- Lid over the battery bay of a camera aircraft, opened by hand at every battery change; also carries the satellite receiver.
- Datum: centre line, nose to -y; heights above the frame's deck.
- Shell opening to cover: 160 mm wide, from y = -84 to 156.
- Roof skin on the centre line: 51 mm high at y = -120, 58 at -80, 62 at -35, 64 from 20 to 90, 63 at 165; 2 to 3 mm lower 75 mm out.
- Four M3 studs end at (±55, -95), 55.8 mm high, and (±30, 167), 65.8 mm high. A 1 mm keeper washer lies on each.
- The receiver is 50 mm across, sits level at (0, -70), and has one lead below.
- Rain must run off outside the opening. Load: air and hands only.
- Yearly need: 150.

A lid that lies on a curved roof wants the roof's own shape. At 150 a year, PA12 powder printing gives that without a mould.

The wall is 2 mm and its underside follows the skin. The lid is 176 mm wide and runs from y = -106 to 178, so it laps the opening by 8 mm at the sides and 22 mm at the ends. Water then drops onto the roof and not into the bay. The long end laps also leave room for the screws outside the opening.

At each stud a flat land rises out of the curve, with its underside 1 mm over the stud for the keeper. A 3.4 mm hole takes a captive M3 thumb screw.

The receiver gets a level land just over 50 mm across, 64 mm above the deck. That is just above the highest part of the sloping lid under it, so the whole circle is flat. A 6 mm hole passes the lead.

The model, in CadQuery:

```python
"""Hatch. Here z = 0 is the ground under the landing gear; the deck's top, from which the brief gives heights, is at z = 368."""

import math
import cadquery as cq

SIDES = (-1, 1)
CLEAR = {2: 2.2, 2.5: 2.7, 3: 3.4, 4: 4.5, 5: 5.5}
BELLY_Z, PLATE, FRAME_GAP, DECK_THICKNESS = 302, 3, 58, 5
FLOOR_Z = BELLY_Z + PLATE
DECK_Z = FLOOR_Z + FRAME_GAP
DECK_TOP = DECK_Z + DECK_THICKNESS
SHELL_WALL = 2
DRAFT = 15
HULL_PLAN = [(0, -229), (42, -224), (75, -208), (99, -177), (119, -135), (132, -84), (137, 0), (134, 80), (125, 140), (107, 185), (63, 214), (0, 222)]
HULL_LEVELS = [(280, -0.5, -0.5, -0.5), (302, 0, 0, 0), (320, 0.4, 0.5, 0.4), (340, 0.8, 1.2, 0.8), (360, 1.3, 2.5, 1.3), (380, 2.2, 5, 2), (398, 4.5, 10, 4), (413, 10, 19, 10), (424, 23, 34, 25), (431, 41, 56, 46), (436, 60, 78, 70)]
ROOF_STATIONS = (0, 75, 150)
ROOF_ROWS = [(-245, 364, 363, 364), (-215, 378, 377, 379), (-185, 396, 393, 395), (-155, 409, 406, 408), (-120, 419, 416, 416), (-80, 426, 423, 421), (-35, 430, 428, 425), (20, 432, 430, 427), (90, 432, 430, 427), (165, 431, 429, 426), (240, 427, 425, 422)]
HATCH = (176, -106, 178, 14, 55)
HATCH_SCREWS = [(x * side, y, pillar) for x, y, pillar in ((55, -95, 45), (30, 167, 55)) for side in SIDES]  # x, y, and the pillar under it
WELL_D = 12
SHELL_WASHER = (9, 3.2, 0.8)
STUD = (5.5, 8)
KEEPER = (7, 3, 1)
HATCH_SEAT = 2 * SHELL_WALL + SHELL_WASHER[2] + STUD[1] + KEEPER[2]  # over a pillar's top
PUCK_Y = -70
PUCK_Z = 432
PUCK_D = 50
PUCK_HOLE = 6


def hull_outline(z, side, nose, tail):
    """The hull's plan at one height, drawn in by so much at side, nose and tail."""
    width, front, back = max(x for x, _ in HULL_PLAN), -HULL_PLAN[0][1], HULL_PLAN[-1][1]
    half = [(x * (1 - side / width), y * (1 - (nose / front if y < 0 else tail / back)), z) for x, y in HULL_PLAN]
    points = half + [(-x, y, z) for x, y, z in half[-2:0:-1]]
    plan = HULL_PLAN + [(-x, y) for x, y in HULL_PLAN[-2::-1]]
    steps = [math.dist(a, b) for a, b in zip(plan, plan[1:])]
    spline = cq.Edge.makeSpline([cq.Vector(*p) for p in points], periodic=True, parameters=[sum(steps[:k]) for k in range(len(plan))])
    return cq.Wire.assembleEdges([spline])


def slope_at(rows, k):
    a, b = rows[max(k - 1, 0)], rows[min(k + 1, len(rows) - 1)]
    return math.atan2(b[1] - a[1], b[0] - a[0])


def hull_body(depth):
    """The hull as a solid, so deep under its skin: a leaning wall that the roof cuts off in a crease."""
    levels = []
    for k, (z, *insets) in enumerate(HULL_LEVELS):
        lean = slope_at(HULL_LEVELS, k)
        levels.append(hull_outline(z - depth * math.sin(lean), *(v + depth * math.cos(lean) for v in insets)))
    ribs = []
    for k, (y, *heights) in enumerate(ROOF_ROWS):
        drop = depth / math.cos(slope_at(ROOF_ROWS, k))
        half = [cq.Vector(x, y, z - drop) for x, z in zip(ROOF_STATIONS, heights)]
        line = [cq.Vector(-p.x, p.y, p.z) for p in half[:0:-1]] + half
        corners = [line[-1], cq.Vector(line[-1].x, y, BELLY_Z - 10), cq.Vector(line[0].x, y, BELLY_Z - 10), line[0]]
        ribs.append(cq.Wire.assembleEdges([cq.Edge.makeSpline(line), *(cq.Edge.makeLine(p, q) for p, q in zip(corners, corners[1:]))]))
    return cq.Workplane(obj=cq.Solid.makeLoft(levels)).intersect(cq.Workplane(obj=cq.Solid.makeLoft(ribs)))


def drafted(d, height, corner):
    """A cone with a rounded top edge, that widens from a diameter at z = 0 down by a height."""
    return (
        cq.Workplane("XZ")
        .polyline([(0, 0), (d / 2, 0), (d / 2 + height * math.tan(math.radians(DRAFT)), -height), (0, -height)])
        .close()
        .revolve(360, (0, 0, 0), (0, 1, 0))
        .faces(">Z")
        .edges()
        .fillet(corner)
    )


def hatch_prism(size):
    width, front, back, front_corner, rear_corner = size
    return (
        cq.Workplane("XY")
        .box(width, back - front, 60, centered=(True, False, False))
        .edges("|Z and <Y")
        .fillet(front_corner)
        .edges("|Z and >Y")
        .fillet(rear_corner)
        .translate((0, front, DECK_TOP + 30))
    )


def hatch_form(depth):
    """The hatch's face, so deep under its top, with flat lands for the puck and the screws; it laps over the opening's edge."""
    form = hull_body(depth - SHELL_WALL)
    for x, y, z, d in [(0, PUCK_Y, PUCK_Z, PUCK_D + 4), *[(x, y, DECK_TOP + pillar + HATCH_SEAT, WELL_D + 3) for x, y, pillar in HATCH_SCREWS]]:
        form = form.union(drafted(d - 1.5 * depth, 12, SHELL_WALL + 0.5 - depth).translate((x, y, z - depth)))
    return form


hatch = (
    hatch_prism(HATCH)
    .intersect(hatch_form(0))
    .cut(hatch_form(SHELL_WALL))
    .pushPoints([(0, PUCK_Y, PUCK_Z)])
    .hole(PUCK_HOLE, SHELL_WALL)
    .pushPoints([(x, y, DECK_TOP + pillar + HATCH_SEAT) for x, y, pillar in HATCH_SCREWS])
    .hole(CLEAR[3], SHELL_WALL)
)

result = hatch
```
